Design the inner half of the cover on a walking robot's right shin, 20,000 a year. Datum: the knee axis and the shin's middle plane, where the outer half meets it with a rebate 1.4 mm deep. At the knee a metal bracket leg, 20 mm wide, has its outer face at 20 mm and carries four screw heads 1.6 mm high on a 14 mm circle, which service must reach. The thigh turns inside that leg with its face at 17.8 mm, and its lower front sweeps 40 mm ahead, and comes at most 7 mm below the axis. The ankle axis is 63 mm below; a 20 mm horn stands out there, and a bracket swings past at 18.5 mm. Between them a metal saddle has its outer face at 15.75 mm, with M2 threads behind it at 36 mm down, ±8 mm, and 4 mm screw heads at 49 mm down, ±8 mm. Joint torque stays in the metal.

Two levels settle the shape. At the knee the cover must go outside the bracket, so a round cheek of 23 mm radius has its face at 25 mm and a 2 mm wall, 1.4 mm clear of the screw heads. Four 4 mm holes in it let the driver through. Below, the face drops to 17.8 mm, 0.7 mm inside the ankle's bracket, with a 22 mm window for the horn.

In front, a bowl open at the top reaches 37 mm ahead and covers the gap under the thigh's nose. Its rim stays 12 mm below the axis, so the thigh swings over it.

Two step screws seat on the saddle through a 1.2 mm floor, so the plastic isn't clamped. Their tubes are widened to merge with the cheek's wall. The piece is moulded in ABS, drafted 1 degree, with a 1.2 mm lip for the other half's rebate.

The part in build123d (millimetres):

```python
"""Right shin inner."""

import math
from collections import defaultdict
from functools import cache
from build123d import *

LINK = 63  # upper arm and shin
SERVO_FACE = 14.5
HORN_FACE = 18.5
HORN_HOLES = [(7 * math.cos(a), 7 * math.sin(a)) for a in map(math.radians, (45, 135, 225, 315))]
MID_HOLES, TAIL_HOLES = [(14, -8), (14, 8)], [(27, -8), (27, 8)]
SOCKET_X, SOCKET = 13.5, (4, 8, 5)  # three-pin bus sockets, one beside the idler and one in the tail
LATCH = (1.3, 3)
SHEET, THIN_SHEET = 1.5, 1.2
U_LEG = HORN_FACE + SHEET
SADDLE_INSIDE = SERVO_FACE + 0.05
SADDLE_FACE = SADDLE_INSIDE + THIN_SHEET
KEYHOLE_W, KEYHOLE_END = SOCKET[1] + 0.8, SOCKET_X + SOCKET[0] / 2 + LATCH[0] + 0.6  # the room that a plate or shell leaves round a plug
WALL, DRAFT, PIN_DRAFT = 2, 1, 0.6
LIMB_FACE = 17.8
CHEEK, CHEEK_RIM = 25, 19.2
LAP, LAP_PLAY = 1.2, 0.1  # the step in a seam
STEP_D = 3
STEP_HEAD = 4.5
STEP_FLOOR, CRUSH_RIB = 1.2, 0.24  # the floor stays under the shoulder at any tolerance; three ribs on it crush, so that it doesn't rattle
STEP_PLAY = 0.2
HORN_WINDOW, HEAD_ROOM, HORN_ACCESS = 22, 4.6, 4  # holes in a cover: for a horn, for a screw head on the metal, for the driver over a horn screw
KNEE_CHEEK = [(0, 0, 23), (35, -8, 5), (36, 9, 6)]
SHIN = [(28, -11.2, 4), (LINK, 0, 15.2), (28, 14, 4)]
KNEE_PAD = [(12, 37, 24), (21, 36.5, 23.7), (30, 33, 21.6), (38, 26.5, 18.6), (49, 13.5, 15)]  # down, front, half width


def tan(degrees):
    return math.tan(math.radians(degrees))


def belt(circles, inset=0.0):
    """The face inside a belt that runs round the circles."""
    rings = [(Vector(x, y), r - inset) for x, y, r in circles]
    pairs = list(zip(rings, rings[1:] + rings[:1]))
    normals = [math.atan2((b - a).Y, (b - a).X) - math.acos((p - q) / (b - a).length) for (a, p), (b, q) in pairs]
    edges = []
    for k, ((a, p), (b, q)) in enumerate(pairs):
        came, leaves = normals[k - 1], normals[k]
        turn = (leaves - came) % math.tau - (math.tau if p < 0 else 0)
        way = [Vector(math.cos(t), math.sin(t)) for t in (came, came + turn / 2, leaves)]
        edges += [Edge.make_three_point_arc(*(a + w * p for w in way)), Edge.make_line(a + way[2] * p, b + way[2] * q)]
    return Face(Wire(edges))


def oblong(width, height, radius, x=0.0, y=0.0):
    """The four corner circles of a rounded rectangle."""
    return [(x + i * (width / 2 - radius), y + j * (height / 2 - radius), radius) for i, j in ((-1, -1), (1, -1), (1, 1), (-1, 1))]


def prism(face, z0, z1, taper=0.0):
    """The face drawn out from z0 to z1; it narrows on its way by the taper."""
    with BuildPart() as body:
        extrude(face.moved(Location((0, 0, z0))), amount=abs(z1 - z0), dir=(0, 0, math.copysign(1, z1 - z0)), taper=taper)
    return body.part.solid()


def pin(x, y, d, z0, z1, draft=PIN_DRAFT):
    """A post or a bore of diameter d at z0, which widens toward z1."""
    plane, length = Plane((x, y, z0), z_dir=(0, 0, z1 - z0)), abs(z1 - z0)
    return Solid.make_cone(d / 2, d / 2 + length * tan(draft), length, plane) if draft else Solid.make_cylinder(d / 2, length, plane)


def pins(spots, d, z0, z1, draft=PIN_DRAFT):
    return [pin(x, y, d, z0, z1, draft) for x, y in spots]


def creases(solid):
    """The sharp edges of a body, but for those round its base."""
    floor, sides = solid.bounding_box().min.Z + 0.01, defaultdict(list)
    for face in solid.faces():
        for edge in face.edges():
            sides[edge].append(face.normal_at(edge @ 0.5))
    return [e for e, n in sides.items() if len(n) == 2 and (e @ 0.5).Z > floor and n[0].get_angle(n[1]) > 30]


def pod(circles, height, edge, inset=0.0, roof=None):
    """A drafted body with rounded edges, under a flat top or a roof. With an inset: the room inside, which runs past the parting."""
    base = -1 if inset else 0
    with BuildPart() as body:
        add(prism(belt(circles, inset + base * tan(DRAFT)), base, height - inset + (5 if roof else 0), DRAFT))
        if roof:
            add(roof, mode=Mode.INTERSECT)
        fillet(creases(body.part), max(edge - inset, 0.6))
    return body.part.solid()


def bosses(spots, d, z0, within, top=70):
    """Posts from z0 up into the wall of a shell."""
    return [(pin(x, y, d, z0, top) - (pin(x, y, 2 * d, 0, top + 1, 0) - within)).solids().sort_by(Axis.Z)[0] for x, y in spots]


def step_seats(spots, z0, play=STEP_PLAY):
    """The holes and crush ribs for step screws, in the piece in hand."""
    add(pins(spots, STEP_HEAD + play + 0.1, z0 + STEP_FLOOR, 70), mode=Mode.SUBTRACT)
    rib = prism(belt(oblong(1.4, 0.5, 0.2, (STEP_D + play) / 2 + 0.4)), z0 + STEP_FLOOR - 0.1, z0 + STEP_FLOOR + CRUSH_RIB, 10)
    add([Pos(x, y) * Rot(0, 0, turn) * rib for x, y in spots for turn in (0, 120, 240)])
    add(pins(spots, STEP_D + play, z0 - 1, 70, 0), mode=Mode.SUBTRACT)


def step_tubes(spots, z0, within, d=STEP_HEAD + 2.4, play=STEP_PLAY):
    """The same at the foot of tubes."""
    add(bosses(spots, d + play - STEP_PLAY, z0, within))
    step_seats(spots, z0, play)


WHOLE_SEAM = [oblong(1000, 1000, 1)]


def inner_half(body, zones, play):
    """The plan of a shell at its seam, inside the middle of its wall and within the zones."""
    return [face for zone in zones for face in (body((WALL - LAP_PLAY) / 2 + play) & belt(zone, play)).faces()]


def rebate(body, zones=WHOLE_SEAM):
    """Sinks the inner half of the rim of the piece in hand."""
    extrude(inner_half(body, zones, 0), amount=LAP + 0.2, dir=(0, 0, 1), mode=Mode.SUBTRACT)


def lip(body, zones=WHOLE_SEAM):
    """Raises the inner half of the rim of the piece in hand, to enter the other shell's rebate."""
    rim, plans = faces().filter_by(Plane.XY).filter_by_position(Axis.Z, -0.01, 0.01), inner_half(body, zones, LAP_PLAY)
    extrude([face for land in rim for plan in plans if (common := land & plan) for face in common.faces()], amount=LAP, dir=(0, 0, -1))


def horn_window(x=0.0, y=0.0, turn=0.0):
    """The keyhole in a limb shell for a servo's horn, or for its idler and bus plug."""
    with BuildPart() as window:
        with BuildSketch(Plane.XY.offset(SERVO_FACE - 1)):
            with Locations(Location((x, y), turn)):
                Circle(HORN_WINDOW / 2)
                with Locations((KEYHOLE_END / 2, 0)):
                    RectangleRounded(KEYHOLE_END, KEYHOLE_W, 1.5)
        extrude(amount=5)
    return window.part.solid()


SHIN_SCREWS, SHIN_HEADS = [[(LINK - x, y) for x, y in holes] for holes in (TAIL_HOLES, MID_HOLES)]


def knee_pad(inset=0.0):
    """The bowl in front of the shin, open at the top."""
    sections = []
    for k, (x, front, half) in enumerate(KNEE_PAD):
        front, half, base = front - inset * (1 + k * k / 22), half - inset, -1 if inset else 0
        with BuildSketch(Plane.YZ.offset(x + (-1 if k == 0 else -2 if k == len(KNEE_PAD) - 1 else 0) * inset)) as section:
            with BuildLine():
                Bezier((-front, base), (0.4 - front, half * 0.8), (-front * 0.8, half), (-4, half), weights=[1, 1.2, 1.2, 1])
                Polyline((-4, half), (2 - inset, half), (3 - inset, base), (-front, base))
            make_face()
        sections.append(section.sketch.face().outer_wire())
    return Solid.make_loft(sections)


@cache
def shin_body(inset=0.0):
    with BuildPart() as body:
        add([pod(KNEE_CHEEK, CHEEK, 4, inset), pod(SHIN, LIMB_FACE, 3, inset), knee_pad(inset)])
    return body.part.solid()


def knee_gap():
    top = KNEE_PAD[0][0] + 0.4
    return prism(belt([(-40, -50, 2), (top - 2, -50, 2), (top + 3, -14, -3), (20, -4, 2), (20, 40, 2), (-40, 40, 2)]), -2, CHEEK_RIM, DRAFT)


@cache
def shin_shell(horn_side):
    """The half on the robot's left of either shin: x runs down from the knee, y back."""
    within = shin_body(WALL / 2)
    with BuildPart() as shell:
        add(shin_body())
        add(shin_body(WALL), mode=Mode.SUBTRACT)
        add([knee_gap(), horn_window(LINK, 0, 180), *pins(SHIN_HEADS, HEAD_ROOM, SERVO_FACE, CHEEK)], mode=Mode.SUBTRACT)
        (lip if horn_side else rebate)(shin_body)
        if horn_side:
            add(pins(HORN_HOLES, HORN_ACCESS, U_LEG, CHEEK + 1), mode=Mode.SUBTRACT)
        else:
            add(prism(belt([(-10, 0, 7), (27, 0, 4)]), CHEEK - 0.3, CHEEK + 0.6, 45))
        step_tubes(SHIN_SCREWS, SADDLE_FACE, within, STEP_HEAD + 5.2)  # merged with the cheek's wall
    return shell.part


result = shin_shell(True)
```
